Two Peltier modules heat or cool a tube block, and this sink gives their other side to the air. It rides on a shaking plate: a circle of 1.5 mm radius, up to 1,800 rpm, 53 m/s². The 0.9 kg above it then pulls with 48 N; users press with 50 N.

Datum is the plate's top, at the middle of the stack.

- **Plate:** M4 threads at (±55.5, −12) and (±55.5, 30). A crank screw stands 0.2 mm proud in the middle.
- **Modules:** 40 × 40 mm, centred at x ±22, undersides 29 mm up.
- **Platen above them:** pulled down by M3 screws at (±22, ±27). Their insulating bushes, 5 mm across, reach 1.2 mm into the sink and locate the platen.
- **Cut-out:** a body of 3.8 × 7.8 × 20 mm needs good contact.
- **Air:** 38 m³/h from a duct whose edge comes to y = 40 when the stack is at the back of its orbit, where it is nearest.

Aim: 0.6 K/W, to be tested. 2,000 a year.

Air comes from the rear, so all fins can run one way and the whole section can be extruded: base, fins, side legs and feet in one profile. It is sawn to 77 mm, which leaves 1.5 mm to the duct. The top is then skimmed flat for the modules.

Sixteen fins, 22 mm high, give 16 × 2 × 22 × 77 = 54,000 mm² of surface. They taper from 1.9 to 1.1 mm at 5.5 mm pitch, so the gaps are 3.6 mm at the root, about a sixth of their depth, which a die can bear.

The base is 6 mm thick. It spreads the heat and holds the M3 threads under 1.5 mm seats for the bushes. These holes come out between two fins.

Legs 3 mm thick carry the load down to feet with 4.5 mm holes. Between the feet the underside is relieved by 1 mm, over the crank screw. Between leg and last fin, 4.8 mm stays free for the cut-out.

The model, in FreeCAD:

```python
"""Heat sink."""

import FreeCAD as App
import Part
from FreeCAD import Vector


def four(x, y, about=(0, 0)):
    return [(about[0] + i * x, about[1] + j * y) for j in (-1, 1) for i in (-1, 1)]


SINK_H = 29
SINK_W = 100
SINK_BASE = 6
SINK_LEG = 3
STACK_D = 77
SINK_FOOT, SINK_FOOT_T, SINK_SOLE, SINK_RELIEF = 10, 4, 7.5, 1  # relieved over the crank screws
FINS, FIN_PITCH, FIN_T, SINK_HOLES = 16, 5.5, 1.5, four(55.5, 21, (0, 9))
PELTIER_X = 22
BUSH_D = 5
BUSH_SEAT = 1.5
STACK_HOLES = four(PELTIER_X, 27)


def sink_section():
    half, toe, under = SINK_W / 2, SINK_W / 2 + SINK_FOOT, SINK_H - SINK_BASE
    side = [(half, SINK_H), (half, SINK_FOOT_T), (toe, SINK_FOOT_T), (toe, 0), (toe - SINK_SOLE, 0), (toe - SINK_SOLE, SINK_RELIEF),
            (half - SINK_LEG, SINK_RELIEF), (half - SINK_LEG, under)]
    for k in range(FINS // 2, 0, -1):
        x = (k - 0.5) * FIN_PITCH
        side += [(x + FIN_T / 2 + 0.2, under), (x + FIN_T / 2 - 0.2, 1), (x - FIN_T / 2 + 0.2, 1), (x - FIN_T / 2 - 0.2, under)]
    return [(-x, z) for x, z in side] + side[::-1]


points = [Vector(x, -STACK_D / 2, z) for x, z in sink_section()]
profile = Part.Face(Part.makePolygon(points + points[:1]))
sink = profile.extrude(Vector(0, STACK_D, 0))

holes = [Part.makeCylinder(2.25, SINK_H + 2, Vector(x, y, -1)) for x, y in SINK_HOLES]
for x, y in STACK_HOLES:
    holes.append(Part.makeCylinder(1.5, SINK_H + 2, Vector(x, y, -1)))
    holes.append(Part.makeCylinder(BUSH_D / 2, BUSH_SEAT + 1, Vector(x, y, SINK_H - BUSH_SEAT)))

result = sink.cut(holes)
Part.show(result)
```
